Please design the hand lever's body for a cabinet switch. It plugs into a turning steel sleeve, pulls off by hand, and may go in only one way round. Switching takes 6.5 Nm; the hand may push with 120 N.

Datum: the lever's shoulder, 0.2 mm clear of the sleeve's mouth, and the shaft axis. The sleeve is 25.4 mm outside and 22.36 inside. Opposite the arm it has a window 8 mm wide, from 7 to 11.5 mm deep. At 90 degrees to the arm a 5 mm keyway runs from the mouth to 17.7 deep. The bore is round to 10.8 mm deep, then draws in to four lobes, fully formed from 21.8 on; two of them drive the core's tang. The shoulder may enter a 27 mm hole in the wall flange by 2 mm.

A steel core carries the torque: 4.76 mm strip, with a tang 18.2 wide going 34 deep, and an arm 10.5 wide that crosses the axis 5.6 mm outside the shoulder, leans 11.8 degrees outward and ends 88 mm along. Indoor use, 50,000 a year.

The core takes the torque, so the body has to be a comfortable grip, a guide and a catch. Glass-filled polyamide moulded round the steel does all three in one shot, and is springy enough for the catch.

The lever reaches 112 mm from the axis, measured along it. At the middle of the grip, 87 mm from the axis, 6.5 Nm needs 75 N. The shank is 15 × 8.6 mm and the grip widens to about 20 × 11.8. Pockets in both faces leave rims of 2.1 mm, so the walls cool evenly. Holes remain where pins hold the core in the mould.

The hub, 26.6 mm across, passes the flange. A 6 mm spigot centres it in the sleeve. A key 3.2 mm wide and 16.5 long enters the keyway; turned any other way, it lands on the sleeve's mouth and keeps the tang from driving. For that it rises to 13.6 mm from the axis, 13.4 at its end. With a top at 12.2, it would be only 21.3 mm from the tang's far edge to the key's top, so a lever turned wrongly and pushed about 1 mm aside would slip into the 22.36 mm bore, and its tang could reach the lobes and drive with the arm pointing the wrong way. The higher key makes it 22.47 mm at the key's end, and as the corners of tang and key are square, that is 0.45 too much for the bore. This holds only if the 4.76 mm tang can't enter the keyway, so the sleeve's designer is asked to narrow the keyway from 5 to 4.2 mm. The key's corners sweep 13.65 mm from the axis, too far for the flange's 27 mm hole, so the flange's designer is asked to open that hole to 28, which leaves 0.35 clear. The key runs back along the hub to the parting line: at the shoulder the hub's radius is only 13.1 mm, and a key that began there would overhang it by 0.5 and catch in the mould. Opposite the arm, a finger 1.8 mm thick and 6 wide snaps into the window. Its barb slopes both ways, so a firm pull releases it.

CAD program (build123d, mm):

```python
"""Lever."""

from functools import partial
from math import cos, radians, sin, tan
from build123d import *

DRAFT = 0.6
FIT, SEAT, RUN = 0.1, 0.15, 0.3  # play of a close fit, of a seat in a moulding, and of what moves or is cut from sheet
PAST = 4  # by which a cut runs out beyond the piece
SLEEVE_T = 1.52
SLEEVE_D = 25.4
KEY_W = 3.2
KEY_L = 16.5
KEY_TOP = 13.6  # at the parting line; tang and key together span more than the sleeve's bore, so the lever goes in one way only
LEAN, LEVER_MID, LEVER_L, LEVER_DRAFT, HUB_D, FLARE_ANGLE = 11.8, 5.6, 112, 1, 26.6, 22
SHANK_W, SHANK_T, SHANK_FROM, COLLAR_AT, GRIP_W, GRIP_T, GRIP_TO = 15, 8.6, 20, 66, 20, 11.8, 107
COLLAR_H, COLLAR_L, BEAD, EDGE_R, TIP_R, BLEND_R = 1.2, 2, 0.5, 0.8, 3, 60
RIM, POCKET_R, RIB, GRIP_WEB = 2.1, 4, 2, 2.5
PIN_D, PIN_AT = 4, (36, 80)  # the pins hold the core in the mould
STEEL_T, STEEL_BEND_R, TANG_W, TANG_L, ARM_W, ARM_L = 4.76, 7, 18.2, 32, 10.5, 88  # each edge of the tang has 0.2 of play in its lobe
TANG_TIP, TANG_NOSE, ARM_FROM = 15, 3, (2, 13)
POCKETS = [(SHANK_FROM, COLLAR_AT - 2 * COLLAR_L, STEEL_T + RIM), (COLLAR_AT + 2 * COLLAR_L, ARM_L - RIB / 2, STEEL_T + RIM),
           (ARM_L + RIB / 2, GRIP_TO + RIB / 2, GRIP_WEB)]  # from, to, web
SPIGOT_H, SKIN = 6, 1.6
CATCH_W, CATCH_T, CATCH_BACK, CATCH_ROOT, CATCH_AT = 6, 1.8, 9, 5, 7
CATCH_TOP, CATCH_RAMP, CATCH_NOSE = 12, 1.7, 5.5


def polar(r, angle):
    return Vector(r, 0).rotate(Axis.Z, angle)


def both_sides(half):
    """The corners (x, y, radius) of an outline, from those of its +X half."""
    return half + [(-x, y, r) for x, y, r in reversed(half)]


def both_ends(half):
    return [(x, -y, r) for x, y, r in reversed(half)] + half


def outline(corners):
    with BuildSketch() as sketch:
        with BuildLine():
            FilletPolyline([c[:2] for c in corners], radius=[c[2] for c in corners], close=True)
        make_face()
    return sketch.sketch


def disc(d):
    with BuildSketch() as sketch:
        Circle(d / 2)
    return sketch.sketch


def drafted(sketch, z0, z1, draft=DRAFT):
    """The sketch extruded from z0 to z1, narrowing by the draft."""
    neutral = Plane((0, 0, z0), z_dir=(0, 0, z1 - z0))
    prisms = [Solid.extrude(Pos(0, 0, z0) * face, (0, 0, z1 - z0)) for face in sketch.faces()]
    return [p.draft(p.faces().filter_by(Plane.XY, reverse=True), neutral, draft) for p in prisms]


def k_factor(radius, t):
    return 0.38 if radius <= t else 0.43 if radius <= 3 * t else 0.5


def allowance(angle, radius, t):
    return radians(angle) * (radius + k_factor(radius, t) * t)


def folded(flat, y, angle, radius, t):
    """The flat piece with all beyond the bend line at y folded up."""
    half = allowance(angle, radius, t) / 2
    base = flat.split(Plane((0, y - half, 0), z_dir=(0, -1, 0)))
    flange = flat.split(Plane((0, y + half, 0), z_dir=(0, 1, 0)))
    hinge = Axis((0, y - half, t + radius), (1, 0, 0))
    knee = Solid.revolve(base.faces().sort_by(Axis.Y)[-1], angle, hinge)
    return base + knee + (Pos(0, -2 * half) * flange).rotate(hinge, angle)


STEEL_BEND = (0, 90 - LEAN, STEEL_BEND_R, STEEL_T)
STEEL_KNEE = allowance(*STEEL_BEND[1:]) / 2
STEEL_SETBACK = (STEEL_BEND_R + STEEL_T / 2) * tan(radians(90 - LEAN) / 2)
STEEL_HALF = [(TANG_TIP / 2, -STEEL_KNEE - TANG_L, 2.5), (TANG_W / 2, TANG_NOSE - STEEL_KNEE - TANG_L, 5), (TANG_W / 2, STEEL_KNEE + ARM_FROM[0], 3),
              (ARM_W / 2, STEEL_KNEE + ARM_FROM[1], 8), (ARM_W / 2, STEEL_KNEE + ARM_L - STEEL_SETBACK, 2.5)]
STEEL_IN_LEVER = Pos(0, -STEEL_T / 2, STEEL_SETBACK - LEVER_MID - STEEL_KNEE) * Rot(-90, 0, 0)
LEVER_PLANE = Plane((0, 0, -LEVER_MID), x_dir=(1, 0, 0), z_dir=(0, sin(radians(LEAN)), cos(radians(LEAN))))


def make_lever_core():
    with BuildPart() as flat:
        extrude(outline(both_sides(STEEL_HALF)), STEEL_T)
    return folded(flat.part, *STEEL_BEND)


def lever_plan(grow):
    """The lever's outline on its slanted middle plane; the hub is round as seen along the shaft."""
    hub_r, stretch = HUB_D / 2 + grow, 1 / cos(radians(LEAN))
    flare, corner = polar(hub_r, FLARE_ANGLE), Vector(GRIP_W / 2 + grow, GRIP_TO + grow / 2)
    with BuildSketch() as plan:
        with BuildLine():
            FilletPolyline((flare.X, flare.Y * stretch), (SHANK_W / 2 + grow, SHANK_FROM), (SHANK_W / 2 + grow, COLLAR_AT), corner, radius=BLEND_R / 2)
            mirror(about=Plane.YZ)
            ThreePointArc(corner, (0, LEVER_L + grow), (-corner.X, corner.Y))
            EllipticalCenterArc((0, 0), hub_r, hub_r * stretch, 180 - FLARE_ANGLE, arc_size=180 + 2 * FLARE_ANGLE)
        make_face()
        fillet(plan.vertices().group_by(Axis.Y)[-1], TIP_R + grow)
    return plan.sketch


def pocket_plan(y0, y1, grow):
    half = [(SHANK_W + (GRIP_W - SHANK_W) * max(y - COLLAR_AT, 0) / (GRIP_TO - COLLAR_AT)) / 2 - RIM + grow for y in (y0, y1)]
    return outline(both_sides([(half[0], y0 - grow, POCKET_R), (half[1], y1 + grow, POCKET_R)]))


def collar_plan(grow):
    return outline(both_sides([(SHANK_W / 2 + COLLAR_H + grow, COLLAR_AT + way * (COLLAR_L / 2 + grow), COLLAR_H / 2) for way in (-1, 1)]))


def pin_plan(y, grow):
    return Pos(0, y) * disc(PIN_D + 2 * grow)


def slanted(plan, z0, z1, way):
    """A plan parallel to the lever's middle plane, lofted along the shaft; it narrows (way -1) or widens by the draft."""
    plans = ((plan(0), z0), (plan(way * abs(z1 - z0) * tan(radians(LEVER_DRAFT))), z1))
    return Solid.make_loft([(Pos(0, 0, z) * LEVER_PLANE.location * p.face()).outer_wire() for p, z in plans], ruled=True)


def catch_plan(beside, beyond):
    """The catch as seen along the shaft, with room round it; its barb follows the tube."""
    with BuildSketch() as sketch:
        Circle(CATCH_TOP + beyond)
        Rectangle(CATCH_W + 2 * beside, HUB_D, mode=Mode.INTERSECT)
    return sketch.sketch


def lever_hollow():
    """The hub is cored from the sleeve's side, below the steel core and round the catch."""
    with BuildSketch() as sketch:
        Circle(TANG_W / 2)
        add(catch_plan(SKIN, RUN))
        split(bisect_by=Plane.XZ.offset(STEEL_T / 2 + SKIN))
    return drafted(sketch.sketch, 0, -CATCH_ROOT)


def lever_window():
    """The steel that forms the back of the catch comes through the face of the hub."""
    with BuildSketch() as sketch:
        add(catch_plan(RUN + FIT, RUN - FIT))
        split(bisect_by=Plane.XZ.offset(CATCH_BACK))
    return drafted(sketch.sketch, -2 * LEVER_MID, CATCH_AT + CATCH_RAMP)


def lever_catch():
    """A springy finger; its barb slopes both ways, so that the lever pulls off with about 30 N."""
    back, bore, tip = CATCH_BACK + FIT, SLEEVE_D / 2 - SLEEVE_T, CATCH_AT + CATCH_NOSE
    side = [(back - CATCH_T, -CATCH_ROOT), (back, -CATCH_ROOT), (back + FIT, CATCH_AT), (bore - 2 * RUN, CATCH_AT), (CATCH_TOP, CATCH_AT + CATCH_RAMP),
            (CATCH_TOP, CATCH_AT + CATCH_RAMP + RUN), (back + RUN, tip), (back - CATCH_T + RUN, tip)]
    with BuildPart() as catch:
        with BuildSketch(Plane.YZ):
            Polygon(*[(-r, z) for r, z in side], align=None)
        extrude(amount=CATCH_W, both=True)
        add(drafted(catch_plan(0, 0), -CATCH_ROOT, tip + PAST), mode=Mode.INTERSECT)
    return catch.part


def lever_spigot():
    """It centres the hub in the sleeve; the key lies along one edge of the tang, and starts at the parting line so as not to overhang the hub."""
    with BuildSketch() as spigot:
        Circle(SLEEVE_D / 2 - SLEEVE_T - SEAT)
        Circle(TANG_W / 2, mode=Mode.SUBTRACT)
        Rectangle(HUB_D, STEEL_T + 2 * (SKIN + RUN), mode=Mode.SUBTRACT)
        Rectangle(CATCH_W + 2 * (SKIN + FIT), HUB_D, align=(Align.CENTER, Align.MAX), mode=Mode.SUBTRACT)
    with BuildSketch() as key:
        Rectangle(KEY_TOP, KEY_W, align=(Align.MIN, Align.CENTER))
        Rectangle(TANG_W - SKIN, HUB_D, mode=Mode.SUBTRACT)
    return drafted(spigot.sketch, 0, SPIGOT_H) + drafted(key.sketch, -LEVER_MID, KEY_L)


thickness = [(-HUB_D, SHANK_T / 2, 0), (COLLAR_AT, SHANK_T / 2, BLEND_R), (LEVER_L + TIP_R, GRIP_T / 2, 0)]
with BuildPart() as lever:
    add([slanted(lever_plan, 0, way * GRIP_T, -1) for way in (1, -1)])
    with BuildSketch(LEVER_PLANE.location * Plane.YZ.location):
        add(outline(both_ends(thickness)))
    extrude(amount=HUB_D, both=True, mode=Mode.INTERSECT)
    faces = [face for face in lever.faces() if abs(face.normal_at().Z) > 0.9]
    fillet([edge for face in faces for edge in face.edges() if abs(edge.tangent_at().X) < 0.999 or edge.geom_type != GeomType.LINE], EDGE_R)
    add(drafted(disc(HUB_D - 2 * FIT), -2 * LEVER_MID, 0)[0].split(LEVER_PLANE))
    add(slanted(lambda grow: lever_plan(BEAD), -BEAD, BEAD, 0))
    add([slanted(collar_plan, 0, way * (SHANK_T / 2 + COLLAR_H), -1) for way in (1, -1)])
    split(bisect_by=Plane.XY, keep=Keep.BOTTOM)
    for way in (1, -1):
        add([slanted(partial(pocket_plan, y0, y1), way * web / 2, way * GRIP_T, 1) for y0, y1, web in POCKETS], mode=Mode.SUBTRACT)
        add([slanted(partial(pin_plan, y), 0, way * GRIP_T, 1) for y in PIN_AT], mode=Mode.SUBTRACT)
    add(slanted(partial(pin_plan, 0), 0, -GRIP_T, 1), mode=Mode.SUBTRACT)
    add(lever_spigot())
    add(lever_hollow() + lever_window() + [STEEL_IN_LEVER * make_lever_core()], mode=Mode.SUBTRACT)
    add(lever_catch())

result = lever.part
```
